Two bars tie the landing skids of a small drone together, so 80 are used a year. The skid rails are 20 mm high and their facing sides are 360 mm apart. At each end the bar receives a nylon plug, made to suit it and reaching 18 mm in; an M4 screw through the rail pulls on the plug, and a 2.9 mm thread-forming screw from above holds the plug 9 mm from the bar's end. In a hard landing the sloping struts spread the rails and can pull a bar with about 150 N. The bars lie on stony, dusty ground.

A pull of 150 N needs very little metal; handling and stones matter more. I choose 20 x 20 x 1 mm square tube in 6061-T6, level with the rails above and below, sawn to 360 mm. Its section is about 73 mm², so the pull gives about 2 MPa.

The load enters at the plug screw. On the 1 mm wall, 150 N over 2.9 mm² is about 52 MPa, still low for this alloy, so the wall needs no thickening.

Each end has one 3.2 mm hole, 9 mm in and through the top wall only. It clears the screw, which threads into the plug and draws it against the wall. The lower wall stays whole where the bar lies on the ground. Both ends are alike, so either can go to the left rail.

CAD program (build123d, mm):

```python
"""Cross bar."""

from build123d import *

TUBE = 20
TUBE_WALL = 1
TUBE_CORNER = 2
RAIL_X = 190
CORNER_SCREW = 9
CUT = Mode.SUBTRACT
Z = Vector(0, 0, 1)
ON_BASE = (Align.CENTER, Align.CENTER, Align.MIN)


def rounds(starts, way, d, length, mode=Mode.ADD, at=Location()):
    """Pins, bosses or holes, one from each start."""
    with Locations(*[at * Plane(tuple(start), z_dir=way).location for start in starts]):
        Cylinder(d / 2, length, align=ON_BASE, mode=mode)


CROSS_HALF = RAIL_X - TUBE / 2


def square_tube(length):
    """Along y from 0, lying on z = 0."""
    with BuildPart() as tube:
        with BuildSketch(Plane.XZ):
            with Locations((0, TUBE / 2)):
                RectangleRounded(TUBE, TUBE, TUBE_CORNER)
                RectangleRounded(TUBE - 2 * TUBE_WALL, TUBE - 2 * TUBE_WALL, TUBE_CORNER - TUBE_WALL, mode=CUT)
        extrude(amount=-length)
    return tube.part


with BuildPart() as bar:
    add(square_tube(2 * CROSS_HALF))
    rounds([(0, y, TUBE) for y in (CORNER_SCREW, 2 * CROSS_HALF - CORNER_SCREW)], -Z, 3.2, 2, CUT)

result = bar.part
```
